An observation drone has an access opening in its right shoulder, and a parachute cord is anchored just inboard of it. One piece should do both jobs: carry the flush cover, and hold the cord.

Datum is the opening's centre. The opening is 68 mm across and 104 mm fore and aft, with 8 mm corners, in a curved skin 0.8 mm thick; you get the body's surface. The cover is 0.9 mm thick and is taped down from outside. A vertical longeron has its outer face 55 mm inboard. The cord is 1.5 mm thick and leaves through a 9 mm hole in the skin, 49 mm inboard and 16 mm aft. It is knotted inside.

When the canopy opens, the cord may pull 350 N, upwards or aft. It must not rub on the skin's edge. Allow 0.15 mm for adhesive. We need 60 a year.

The piece follows a curved skin and joins a thin ring to a solid block. Sintered PA12 gives that in one piece without a tool.

The ring is 1.2 mm thick. It reaches 5 mm outside the opening for the bond to the skin, and 4 mm inside as a ledge for the cover.

Inboard, a block fills the space to the longeron and reaches 7 mm below the outer surface. If it were a plain block 30 mm long, its bond to the longeron would be about 30 × 6 = 180 mm², and 350 N only 1.9 MPa of shear there. But the cord stands 55 − 49 = 6 mm off the longeron, and an upward pull also peels that bond with 350 × 6 = 2100 N mm, which would be 2100 / (30 × 6² / 6) = 12 MPa at its edge. Glued PA12 can't be counted on for more than about 5 MPa, and the 0.8 mm skin is too limp to take the moment. The block is therefore 50 mm long, with a leg near each end, 18 mm long and 8 mm thick, that follows the longeron down to 12 mm below the outer surface; the knot has 13 mm of room between the legs. The legs' bond is 36 × 11 = 396 mm², so the shear is 0.9 MPa and the peel 2100 / (36 × 11² / 6) = 2.9 MPa.

A collar of 8.4 mm stands up through the 9 mm hole and 0.3 mm proud of the skin. Its bore is 2 mm, enough for the cord but not for the knot below, and it opens upwards in a 3 mm radius. A cord pulled aft therefore bends over round nylon and not over the edge of the sheet.

CAD program (build123d, mm):

```python
"""Right panel frame. A block with two legs joins it to the longeron, as the eye of the parachute cord: the cord is knotted under it, and its round mouth keeps the cord off the skin's edge.
The origin is the aircraft's nose tip, with x to the right, y forward and z up; the opening's centre is at x = 108, y = -264."""

from math import cos, exp, hypot, pi, sqrt
from build123d import *

BODY_ROWS = [  # x, leading edge y, height of the back, depth of the belly
    (0, 0, 68, 44), (20, -4, 66, 43), (40, -17, 60, 41), (60, -39, 51, 37), (80, -66, 42, 32),
    (110, -106, 32, 25), (150, -150, 26, 18), (180, -175, 24, 15), (210, -196, 23, 14)]
ROOT_X, TAIL_Y, TAIL_FLAT, ROOT_TRAIL = 210, -600, 50, -565
SPINE_ROWS = [(-600, 57), (-560, 48), (-500, 31), (-420, 13), (-340, 3), (-260, 0)]  # y, rise over the back
SPINE_WIDTH = 29
BODY_WALL = 0.8
BOND = 0.15
CHORD_POINTS = 26
SEAM_TAPE = (0.12, 0.27)
UP, DOWN, RIGHT, LEFT = 1, -1, 1, -1


def curve(table):
    """A natural cubic spline through (x, value) pairs."""
    xs, vs = zip(*table)
    n, h = len(xs), [b - a for a, b in zip(xs, xs[1:])]
    bend = [0.0] * n
    for _ in range(60):
        for i in range(1, n - 1):
            kick = 6 * ((vs[i + 1] - vs[i]) / h[i] - (vs[i] - vs[i - 1]) / h[i - 1])
            bend[i] = (kick - h[i - 1] * bend[i - 1] - h[i] * bend[i + 1]) / (2 * (h[i - 1] + h[i]))

    def value(x):
        i = min(max(sum(x >= k for k in xs) - 1, 0), n - 2)
        b = (x - xs[i]) / h[i]
        a = 1 - b
        return a * vs[i] + b * vs[i + 1] + ((a ** 3 - a) * bend[i] + (b ** 3 - b) * bend[i + 1]) * h[i] ** 2 / 6
    return value


BODY_LEAD, BODY_BACK, BODY_BELLY = (curve([(-r[0], r[k]) for r in BODY_ROWS[:0:-1]] + [(r[0], r[k]) for r in BODY_ROWS]) for k in (1, 2, 3))
SPINE = curve(SPINE_ROWS)


def foil(s):
    """Height of the wing section at the share s of its chord; 1 at the crest."""
    return 2.82 * sqrt(max(s, 0)) * (1 - s) * (1 - s / 4)


def body_row(x):
    out = max(abs(x) - TAIL_FLAT, 0) / (ROOT_X - TAIL_FLAT)
    return BODY_LEAD(x), TAIL_Y + (ROOT_TRAIL - TAIL_Y) * out ** 1.5, BODY_BACK(x), BODY_BELLY(x), 0


class Form:
    """The outer surface of the body or of a wing, above (UP) and below (DOWN) its parting surface."""

    def __init__(self, row, wall, spine=False, seam=0.0):
        self.row, self.wall, self.spine, self.seam = row, wall, spine, seam

    def parting(self, x, y):
        lead, trail, *_, rise = self.row(x)
        return rise * ((lead - y) / (lead - trail)) ** 3

    def outer(self, x, y, side):
        lead, trail, back, belly, _ = self.row(x)
        s = (lead - y) / (lead - trail)
        z = (back if side == UP else belly) * foil(s) + self.wall * s + side * self.parting(x, y)
        if self.spine and side == UP and y < SPINE_ROWS[-1][0]:
            z += SPINE(y) * exp(-abs(x / SPINE_WIDTH) ** 3) * min((SPINE_ROWS[-1][0] - y) / 60, 1)
        return z

    def slopes(self, x, y, side, e=0.01):
        z = self.outer(x, y, side)
        return z, (self.outer(x + e, y, side) - self.outer(x - e, y, side)) / (2 * e), (self.outer(x, y + e, side) - self.outer(x, y - e, side)) / (2 * e)

    def z(self, x, y, side=UP, depth=0.0):
        """Height at (x, y) of the surface that lies depth under the outer one."""
        z, along_x, along_y = self.slopes(x, y, side)
        return side * (z - depth * sqrt(1 + along_x ** 2 + along_y ** 2))

    def inside(self, x, y, side, deeper=0.0):
        """Height of what is bonded to the inside of the skin."""
        return self.z(x, y, side, self.wall + BOND + deeper)

    def chord(self, x, side, depth=0.0):
        """Points from the leading to the trailing edge, depth under the outer surface."""
        lead, trail = self.row(x)[:2]
        sweep = (self.row(x + 0.01)[0] - self.row(x - 0.01)[0]) / 0.02
        points = [(x, lead - depth * hypot(1, sweep), -self.seam * (side == DOWN))]
        for k in range(1, CHORD_POINTS + 1):
            y = lead + (trail - lead) * (1 - cos(pi / 2 * k / CHORD_POINTS))
            z, along_x, along_y = self.slopes(x, y, side)
            step = depth * sqrt(1 + along_x ** 2 + along_y ** 2) / (1 + along_y ** 2)
            points.append((x, y + step * along_y, side * (z - step)) if k < CHORD_POINTS else (x, y, side * max(z - depth * hypot(1, along_x), side * self.parting(x, y))))
        return points

    def edge(self, x, side, depth=0.0):
        return Edge.make_spline(self.chord(x, side, depth), parameters=[k / CHORD_POINTS for k in range(CHORD_POINTS + 1)])

    def skin(self, stations, side, ruled=False):
        """One half shell, lofted through its chords."""
        return Solid.make_loft([band(self.edge(x, side), self.edge(x, side, self.wall)) for x in stations], ruled)

    def tape(self, x, above, below):
        """The section of a tape round the leading edge, that many chord points back on each side."""
        def run(side, count, depth):
            return Edge.make_spline(self.chord(x, UP, depth)[:1] + self.chord(x, side, depth)[1:count + 1], parameters=spaced(0, 1, count))
        runs = [[run(side, count, -lift) for lift in SEAM_TAPE] for side, count in ((UP, above), (DOWN, below))]
        return Wire([edge for inner, outer in runs for edge in (inner, Edge.make_line(inner @ 1, outer @ 1), outer)])

    def slab(self, box, side, top, bottom=None, floor=None, other=None, follow=0.0, steps=10):
        """A piece of the form over the box (x0, x1, y0, y1), from the depth top: to the depth bottom, to the level floor,
        or to the depth other under the opposite skin. follow sweeps its front with the leading edge."""
        x0, x1, y0, y1 = box

        def line(x, skin, depth):
            ys = spaced(y0, y1 + follow * self.row(x)[0], steps)
            if depth is None:
                return Edge.make_line((x, ys[0], floor), (x, ys[-1], floor))
            return Edge.make_spline([(x, y, self.z(x, y, skin, depth)) for y in ys], parameters=spaced(0, 1, steps))
        return Solid.make_loft([band(line(x, side, top), line(x, side, bottom) if other is None else line(x, -side, other)) for x in spaced(x0, x1, 14)])

    def seat(self, x, y, side, depth=0.0):
        """A place on the skin with its z pointing straight out."""
        _, along_x, along_y = self.slopes(x, y, side)
        return at((x, y, self.z(x, y, side)), (-along_x, -along_y, side), (1, 0, side * along_x)) * Pos(0, 0, -depth)


BODY = Form(body_row, BODY_WALL, spine=True)


def spaced(a, b, steps):
    return [a + (b - a) * k / steps for k in range(steps + 1)]


def band(a, b):
    """The closed outline between two curves that run the same way."""
    return Wire([a, Edge.make_line(a @ 1, b @ 1), b, Edge.make_line(b @ 0, a @ 0)])


PLATE = 1.5
PILOT, PASS = 1.7, 2.4  # holes for 2.2 tapping screws
CUT = Mode.SUBTRACT


def at(point, way, across=None):
    """A place whose z points along way."""
    return Location(Plane(origin=point, x_dir=across, z_dir=way))


def spot(place, x=0, y=0, z=0):
    return (place * Pos(x, y, z)).position


def rod(d, a, b, mode=Mode.ADD):
    run = Vector(b) - Vector(a)
    add(Solid.make_cylinder(d / 2, run.length, Plane(origin=a, z_dir=run)), mode=mode)


def bore(d, a, b):
    rod(d, a, b, CUT)


def polygon(points):
    return Face(Wire.make_polygon(points))


def corners(x, y, middle=(0, 0)):
    return [(middle[0] + i * x, middle[1] + k * y) for i in (1, -1) for k in (1, -1)]


def handed(part, hand):
    """The right-hand piece as drawn, or its mirror image."""
    return part if hand == RIGHT else mirror(part, Plane.YZ)


class Opening:
    """A round-cornered opening in a skin, with its flush cover and the frame that is bonded under it."""
    GAP, FLANGE, COVER, FRAME = 0.6, 5, 0.9, 1.2

    def __init__(self, form, side, place, width, length, radius, screws=(), ledge=4):
        self.form, self.side, self.place, self.size, self.ledge = form, side, place, (width, length, radius), ledge
        self.screws = [(spot(place, *p).X, spot(place, *p).Y) for p in screws]
        reach = [spot(place, *p) for p in corners(width / 2 + 7, length / 2 + 7)]
        self.box = (min(p.X for p in reach), max(p.X for p in reach), min(p.Y for p in reach), max(p.Y for p in reach))

    def face(self, grow=0):
        width, length, radius = self.size
        w, l = width / 2 + grow, length / 2 + grow
        face = polygon([(w, l), (-w, l), (-w, -l), (w, -l)])
        return self.place * face.fillet_2d(radius + grow, face.vertices())

    def prism(self, grow=0):
        return Solid.extrude(Pos(0, 0, -60) * self.face(grow), (0, 0, 150))

    def window(self, margin=0):
        """What the frame's ledge and screw ears leave open."""
        window = self.prism(-self.ledge - margin)
        for x, y in self.screws:
            window -= Solid.make_cylinder(3.6 + margin, 170, Plane(origin=(x, y, -70)))
        return window

    def seats(self, depth=None):
        return [self.form.seat(x, y, self.side, self.form.wall + 0.1 - self.COVER if depth is None else depth) for x, y in self.screws]

    def cover(self, stiff=0):
        under = self.form.wall + 0.1
        add(self.form.slab(self.box, self.side, under - self.COVER, under) & self.prism(-self.GAP))
        if stiff:
            add(self.form.slab(self.box, self.side, under / 2, under + stiff) & self.window(1.5))
        for seat in self.seats():
            bore(PASS, spot(seat, z=1), spot(seat, z=-3))

    def frame(self):
        top = self.form.wall + BOND
        add(self.form.slab(self.box, self.side, top, top + self.FRAME) & (self.prism(self.FLANGE) - self.window()))
        for seat in self.seats(top):
            rod(5.5, spot(seat, z=-0.5), spot(seat, z=-6.5))
            bore(PILOT, spot(seat, z=1), spot(seat, z=-7))


PANELS = {hand: Opening(BODY, UP, Pos(hand * 108, -264), 68, 104, 8) for hand in (RIGHT, LEFT)}
BRIDLE_HOLES = [(59, -280), (-59, -280)]
EYE_D, EYE_PROUD, EYE_BORE, EYE_MOUTH, EYE_LENGTH, EYE_DEEP = 8.4, 0.3, 2, 3, 50, 7
EYE_LEG_LENGTH, EYE_LEG_THICK, EYE_LEG_DEEP, EYE_LEG_INSET = 18, 8, 12, 0.5  # the inset is from the block's end
LONGERON_X = 52.25
hand = RIGHT

panel, (x, y), bonded = PANELS[RIGHT], BRIDLE_HOLES[0], BODY_WALL + BOND
seat, throat = BODY.seat(x, y, UP), EYE_BORE / 2
with BuildPart() as frame:
    panel.frame()
    add(BODY.slab((LONGERON_X + PLATE / 2 + BOND, panel.box[0] + 3, y - EYE_LENGTH / 2, y + EYE_LENGTH / 2), UP, bonded + 0.05, EYE_DEEP))
    for k in (1, -1):  # legs down the longeron keep an upward pull from peeling the bond; the knot lies between them
        leg_x, leg_y = LONGERON_X + PLATE / 2 + BOND, y + k * ((EYE_LENGTH - EYE_LEG_LENGTH) / 2 - EYE_LEG_INSET)
        add(BODY.slab((leg_x, leg_x + EYE_LEG_THICK, leg_y - EYE_LEG_LENGTH / 2, leg_y + EYE_LEG_LENGTH / 2), UP, EYE_DEEP - 2, EYE_LEG_DEEP))
    rod(EYE_D, spot(seat, z=-bonded - 0.3), spot(seat, z=EYE_PROUD))
    with BuildSketch(Plane(seat * Rot(90, 0, 0))):
        with BuildLine():
            Polyline((throat + EYE_MOUTH, EYE_PROUD), (0, EYE_PROUD), (0, -EYE_DEEP - 1), (throat, -EYE_DEEP - 1), (throat, EYE_PROUD - EYE_MOUTH))
            RadiusArc((throat, EYE_PROUD - EYE_MOUTH), (throat + EYE_MOUTH, EYE_PROUD), EYE_MOUTH)
        make_face()
    revolve(axis=Axis(seat), mode=CUT)

result = handed(frame.part, hand)
```
